Needed: the visible ring round the camera lens of a toy quadcopter, which also keeps the lens barrel centred. 100,000 a year.

All distances are forward from the craft's middle, on the lens axis.
- The bezel has a round recess of 14.55 mm, with its floor at 50.4 mm and its front edge at 51.2 mm. A 9.26 mm bore runs back from the floor. The bezel is ABS.
- The camera's barrel is 7.0 mm across and reaches from 48.1 to 51.0 mm. It is pushed in from behind by hand.
- The camera's shoulder, at 48.1 mm, rests on the bezel. The ring must never touch it.
- No load beyond handling. The ring must stay in place through hard landings.

Two diameters do the work: a 14.4 mm flange fills the recess, and a 9.2 mm sleeve centres the ring in the bore. Moulding it in ABS, like the bezel, makes it easy to glue there.

The flange is 1 mm thick in a recess of 0.8 mm, so it stands 0.2 mm proud as a clear edge round the lens. The bore is 7.06 mm, a sliding fit on the barrel, with a 45° bevel in front and a flared mouth behind to guide the barrel in.

The sleeve stops at 48.7 mm, 0.6 mm short of the camera's shoulder. This gap keeps the ring out of the camera's depth setting. It also leaves space for the gate's remains, which sit on the hidden end of the sleeve and not on the visible face.

CAD program (CadQuery, mm):

```python
"""Lens ring. The lens mount: the camera's barrel slides into its sleeve. The head's shoulder bears on the bezel's boss, clear of the gate on the sleeve's end."""

import math
import cadquery as cq

GATE_ROOM = 0.6  # for what is left of a gate
BEZEL_FRONT = 51.2
BEZEL_WALL = 1
RING_D, RING_SUNK = 14.4, 0.8
RING_SLEEVE_D = 9.2
CAMERA_X = 48.1
BARREL_D = 7
RING_BACK = CAMERA_X + GATE_ROOM
LEAD_IN = 30

floor = BEZEL_FRONT - RING_SUNK
front = floor + BEZEL_WALL
bore_r = (BARREL_D + 0.06) / 2
lead_r = bore_r + 0.3 * math.tan(math.radians(LEAD_IN))

# half section, x from the lens axis and y along it
ring = (
    cq.Workplane("XZ")
    .polyline(
        [
            (lead_r, RING_BACK),
            (RING_SLEEVE_D / 2 - 0.3, RING_BACK),
            (RING_SLEEVE_D / 2, RING_BACK + 0.3),
            (RING_SLEEVE_D / 2, floor),
            (RING_D / 2, floor),
            (RING_D / 2, front),
            (bore_r + 0.3, front),
            (bore_r, front - 0.3),
            (bore_r, RING_BACK + 0.3),
        ]
    )
    .close()
    .revolve(360, (0, 0, 0), (0, 1, 0))
)

result = ring
```
